- Hangs under a drone's frame and carries one folding leg with its screw drive. 100 a year, in salt spray.
- Datum: the leg's pivot, mid-width.
- Leg: 25.6 mm wide on an 8 mm pin, swinging outboard from 25° to 85° from the vertical; its flank lies 12.8 mm from its centre line.
- Frame plate: 31.5 mm above. M3 screws 16 mm to each side, at 32 and 3.4 mm inboard.
- Drive line: 20 mm above. A cross nut, 11.9 mm across and 37.6 long, travels 11.5 mm each way and needs guiding.
- Gearmotor: ears seat 37 mm inboard, 16 mm pilot 2 mm long, M3 screws 12.5 mm to each side. A 10 mm coupling follows.
- A 16 mm buffer bears 35 mm outboard, round a bush of 8 mm outside diameter.
- Tie bars lie 19 mm to each side.
- Landing: 3 kN on the pivot, 2.8 kN inboard from the buffer.

Pivot, nut guide and screw line must stay true to each other under 3 kN, so I mill them in one block of 6061-T6. A bolted box would rely on its joints. Anodising protects the surfaces on which the nut slides.

A 26 mm pocket, open above and below, takes the leg and leaves two 6 mm cheeks. The pivot presses on them with at most 1,500 / (6 × 8) = 31 MPa. A 12 mm slot in each cheek guides the nut, and is 0.45 mm longer at each end than its travel.

The outboard wall takes the buffer. It is 7 mm thick across the 26 mm gap; beside the bush 12.5 mm of its height works. With both ends held, 2.8 kN bends it to roughly 90 MPa. Its lower edge stops 11 mm above the pivot, because the raised leg's flank comes up to 10.4 mm there. The inboard wall is 10 mm thick, for the motor's pilot and 6 mm of thread. Below the end walls the block narrows to save weight.

The part in CadQuery (millimetres):

```python
"""Retract housing. Two cheeks carry the pivot and guide the barrel nut; the end walls hold the gearmotor and the screw's bush."""

import cadquery as cq

PITCH = {2.5: 0.45, 3: 0.5, 4: 0.7, 6: 1}
LEAD_IN = 0.4
PLATE_GAP, PLATE_T = 44, 1.52
OUTER = PLATE_GAP / 2 + PLATE_T
BEAM_Y = 72.6
PIVOT_Y = 76
PIVOT_Z = -55
PIVOT_D = 8
SCREW_Z = 20
NUT_D = 12
HOUSING_W, HOUSING_GAP, HOUSING_TOP = 38, 26, -OUTER - PIVOT_Z
HOUSING_IN, HOUSING_OUT, POCKET_IN, POCKET_OUT, SLOT_HALF = -37, 35, -27, 28, 12
HOUSING_SCREWS, HOUSING_BOLTS = ([(x, y) for x in (-16, 16)] for y in (-32, BEAM_Y - PIVOT_Y))
GEARMOTOR_D = 16
GEARMOTOR_FACE = -35
GEARMOTOR_EAR = 12.5
COUPLING_D = 10
THRUST_D = 8


def tapped(size, length):
    """Sizes of a blind tapped hole for cboreHole; threads stand at their major diameter."""
    return round(size - PITCH[size], 2), size, length, length + 3 * PITCH[size]


HOUSING_SIDE = [(HOUSING_IN, HOUSING_TOP), (HOUSING_IN, 9), (-24, 9), (-8, -11), (8, -11), (21, 11), (HOUSING_OUT, 11), (HOUSING_OUT, HOUSING_TOP)]
HOUSING_EYES, EYE_D, COUPLING_HOLE = [(-10, 7), (10, 7)], 6, COUPLING_D + 1
EAR_SCREWS = [(s * GEARMOTOR_EAR, 0) for s in (-1, 1)]

cheek = cq.Workplane("YZ", origin=(HOUSING_W / 2, 0, 0))
top = cq.Workplane("XY", origin=(0, 0, HOUSING_TOP))
motor_end = cq.Workplane("XZ", origin=(0, HOUSING_IN, SCREW_Z))
bush_end = cq.Workplane("XZ", origin=(0, POCKET_OUT, SCREW_Z))

pocket = (
    cq.Workplane("XY")
    .box(HOUSING_GAP, POCKET_OUT - POCKET_IN, 2 * HOUSING_TOP)
    .edges("|Z")
    .fillet(5)
    .translate((0, (POCKET_IN + POCKET_OUT) / 2, 0))
)

housing = (
    cq.Workplane("YZ")
    .polyline(HOUSING_SIDE)
    .close()
    .extrude(HOUSING_W / 2, both=True)
    .edges("|X")
    .edges(cq.selectors.BoxSelector((-1, -30, -12), (1, 30, 12)))
    .fillet(5)
)

# Nut slots, eyes and pivot
housing = (
    housing.copyWorkplane(cheek)
    .center(0, SCREW_Z)
    .slot2D(2 * SLOT_HALF + NUT_D, NUT_D)
    .cutBlind(-HOUSING_W)
    .copyWorkplane(cheek)
    .pushPoints(HOUSING_EYES)
    .hole(EYE_D)
    .copyWorkplane(cheek)
    .hole(PIVOT_D)
    .cut(pocket)
)

# Gearmotor seat with its lead-in, and the bush
housing = (
    housing.copyWorkplane(motor_end)
    .cboreHole(COUPLING_HOLE, GEARMOTOR_D, GEARMOTOR_FACE - HOUSING_IN, POCKET_IN - HOUSING_IN)
    .faces("<Y")
    .edges("%CIRCLE")
    .chamfer(LEAD_IN)
    .copyWorkplane(bush_end)
    .hole(THRUST_D, HOUSING_OUT - POCKET_OUT)
)

# Tapped holes
housing = (
    housing.copyWorkplane(top)
    .pushPoints(HOUSING_SCREWS)
    .cboreHole(*tapped(3, 6))
    .copyWorkplane(top)
    .pushPoints(HOUSING_BOLTS)
    .hole(3, HOUSING_TOP - SCREW_Z - NUT_D / 2)
    .copyWorkplane(motor_end)
    .pushPoints(EAR_SCREWS)
    .cboreHole(*tapped(3, 6))
)

result = housing
```
